Each rotor's speed controller sits on the flank of its arm, a 54 mm carbon tube, opposite a second controller. Design the case that holds the board and sheds 60 W into the rotor's downwash, which blows across the tube. Measure from the tube's axis, x along it.

- Board: 116 x 80 mm, underside at 35.5 mm, M3 screws at x ±52, y ±31. Its hot area is 42 x 72 mm at x 21, and 1.2 mm is kept for a soft pad.
- Lid: 146 x 88 mm, corners 8 mm, held by the board's four screws; seam at 40.7 mm with a 1.2 mm seal on our side.
- Wires centred in the seam: three of 7.2 mm at the +x end, 14 mm apart; at the other, two of 7.2 mm at y ±10 and one of 3.6 mm between.
- Two guards, one over each flank of both cases. Each takes one M3 screw in ours: x 52, y -42.8 and x -52, y 42.8, both at 16 mm.

Don't drill the tube. 160,000 a year.

Heat decides the material: the case is the heat sink, so it is die-cast A380 with its fins in one piece.

Nine fins, 2.8 mm thick and 10 mm apart, run across the tube in line with the downwash. They stand on a 2 mm floor and stay 1.5 mm clear of the carbon. A pedestal rises under the hot area and stops 1.2 mm below the board.

Only the end ribs, at x ±63, touch the tube. Each case has two clearance holes and two M4 threads. The clearance holes open into the sealed box, so their M4 x 45 screws must be self-sealing under the head. Turned round, one case meets its twin hole to thread, so one die serves both sides. The ribs stop 0.5 mm short of the tube's middle, so the screws squeeze the tube and it needs no holes.

The rim lies at 39.5 mm. Half-round notches leave 1.2 mm round each wire for the seal. Thicker ribs at x ±52 take the guards' screws.

CAD program (FreeCAD, mm):

```python
"""ESC housing."""

import math
import FreeCAD as App
import Part
from FreeCAD import Vector

PITCH = {3: 0.5, 4: 0.7, 5: 0.8, 6: 1.0, 8: 1.25, 10: 1.5}
CLEAR = {3: 3.4, 4: 4.5, 5: 5.5, 6: 6.6, 8: 9}
UP, DOWN, SIDES = Vector(0, 0, 1), Vector(0, 0, -1), (1, -1)
PX = Vector(1, 0, 0)


def tan(a):
    return math.tan(math.radians(a))


def four(x, y):
    return [(x, y), (-x, y), (-x, -y), (x, -y)]


def tapped(at, along, m, thread):
    pitch = PITCH[m]
    return at, along, round(m - pitch, 1), thread + 3 * pitch, m, thread


ARM_D = 54
SEAL_T = 1.2
GLAND_L = 6
ESC_L = 146
ESC_W = 88
ESC_BACK = 31
ESC_FLOOR = 33
ESC_BOARD_Z = 35.5
ESC_SEAM = 40.7
ESC_RIM = ESC_SEAM - SEAL_T
THERMAL_PAD = (42, 72)
PAD_X = 21
PAD_GAP = 1.2
ESC_SCREWS, ESC_BOLTS = four(52, 31), four(63, 34)
SUPPLY_Y = 10
PHASE_PITCH = 14
POWER_WIRE = 7.2
SIGNAL_CABLE = 3.6
ESC_PORTS = [*((1, k * PHASE_PITCH, POWER_WIRE) for k in (1, 0, -1)),
             *((-1, k * SUPPLY_Y, POWER_WIRE if k else SIGNAL_CABLE) for k in (1, 0, -1))]
GUARD_SEAT = 42.8
GUARD_SCREW = (52, 16)
ESC_HOLES = [*(tapped(Vector(x, y, ESC_BOARD_Z), DOWN, 3, 8) for x, y in ESC_SCREWS),
             *((Vector(x, y, ESC_FLOOR), DOWN, CLEAR[4], ESC_FLOOR, 0, 0) if y > 0
               else tapped(Vector(x, y, 0.5), UP, 4, 13) for x, y in ESC_BOLTS),
             *(tapped(Vector(s * GUARD_SCREW[0], -s * GUARD_SEAT, GUARD_SCREW[1]), Vector(0, s, 0), 3, 7) for s in SIDES)]


def rect(w, h, r, x, z):
    """A rectangular wire about (x, 0) at height z, with corner radius r."""
    u, v = w / 2, h / 2
    if not r:
        points = [Vector(x + a, b, z) for a, b in four(u, v)]
        return Part.makePolygon(points + points[:1])
    return Part.Wire([
        Part.makeLine(Vector(x + u, r - v, z), Vector(x + u, v - r, z)),
        Part.makeCircle(r, Vector(x + u - r, v - r, z), UP, 0, 90),
        Part.makeLine(Vector(x + u - r, v, z), Vector(x - u + r, v, z)),
        Part.makeCircle(r, Vector(x - u + r, v - r, z), UP, 90, 180),
        Part.makeLine(Vector(x - u, v - r, z), Vector(x - u, r - v, z)),
        Part.makeCircle(r, Vector(x - u + r, r - v, z), UP, 180, 270),
        Part.makeLine(Vector(x - u + r, -v, z), Vector(x + u - r, -v, z)),
        Part.makeCircle(r, Vector(x + u - r, r - v, z), UP, 270, 360),
    ])


def prism(w, h, r, z0, z1, draft, x=0):
    """The rectangle at z0, drawn out to z1; it narrows by the draft."""
    inset = abs(z1 - z0) * tan(draft)
    far = rect(w - 2 * inset, h - 2 * inset, r - inset if r else 0, x, z1)
    return Part.makeLoft([rect(w, h, r, x, z0), far], True, True)


def boss(d, x, y, z0, z1, draft):
    """The disc at z0, drawn out to z1; it narrows by the draft."""
    height = abs(z1 - z0)
    return Part.makeCone(d / 2, d / 2 - height * tan(draft), height, Vector(x, y, z0), UP if z1 > z0 else DOWN)


def arm(d, length):
    """A cylinder along x, centred on the origin."""
    return Part.makeCylinder(d / 2, length, Vector(0, 0, -length / 2)).rotated(Vector(), Vector(0, 1, 0), 90)


def drill(holes):
    """Drilled and tapped holes, with the drill's point."""
    cutters = []
    for at, along, d, depth, tap, thread in holes:
        r = d / 2
        cutters.append(Part.makeCylinder(r, depth + 1, at - along, along))
        cutters.append(Part.makeCone(r, 0, r / tan(59), at + along * depth, along))
        if tap:
            cutters.append(Part.makeCylinder(tap / 2, thread + 1, at - along, along))
    return cutters


def port_rounds(ports, seam, more=SEAL_T, out=2):
    """What passes through a box's seam, and so much more all round."""
    cutters = []
    for s, y, d in ports:
        x = min(s * (ESC_L / 2 - GLAND_L), s * (ESC_L / 2 + out))
        cutters.append(Part.makeCylinder(d / 2 + more, GLAND_L + out, Vector(x, y, seam), PX))
    return cutters


housing = prism(ESC_L, ESC_W, 8, ESC_RIM, ESC_BACK, 1.5)
ribs = [prism(2.8, 82, 1, ESC_BACK, 10, 1.5, x) for x in range(-40, 41, 10)]
ribs += [prism(6.5, 86, 1, ESC_BACK, 10, 1, s * GUARD_SCREW[0]) for s in SIDES]
ribs += [prism(4.5, 2 * ESC_BOLTS[0][1], 0, ESC_BACK, 0.5, 1, s * ESC_BOLTS[0][0]) for s in SIDES]
ribs += [boss(9.4, x, y, ESC_BACK, 0.5, 1) for x, y in ESC_BOLTS]
housing = housing.multiFuse(ribs).removeSplitter()

housing = housing.cut(arm(ARM_D, 2 * ESC_L))
housing = housing.cut(arm(ARM_D + 3, 2 * 57))

pocket = prism(ESC_L - 4, ESC_W - 4, 6, ESC_RIM, ESC_FLOOR, 2.5)
pocket = pocket.makeFillet(1, [e for e in pocket.Edges if abs(e.CenterOfMass.z - ESC_FLOOR) < 1e-4])
housing = housing.cut(pocket)

pads = [boss(8, x, y, ESC_FLOOR, ESC_BOARD_Z, 5) for x, y in ESC_SCREWS]
pads.append(prism(THERMAL_PAD[0] + 1, THERMAL_PAD[1] + 1, 3.5, ESC_FLOOR, ESC_BOARD_Z - PAD_GAP, 5, PAD_X))
housing = housing.multiFuse(pads).removeSplitter()

housing = housing.cut(port_rounds(ESC_PORTS, ESC_SEAM))
housing = housing.cut(drill(ESC_HOLES))

result = housing.removeSplitter()
Part.show(result)
```
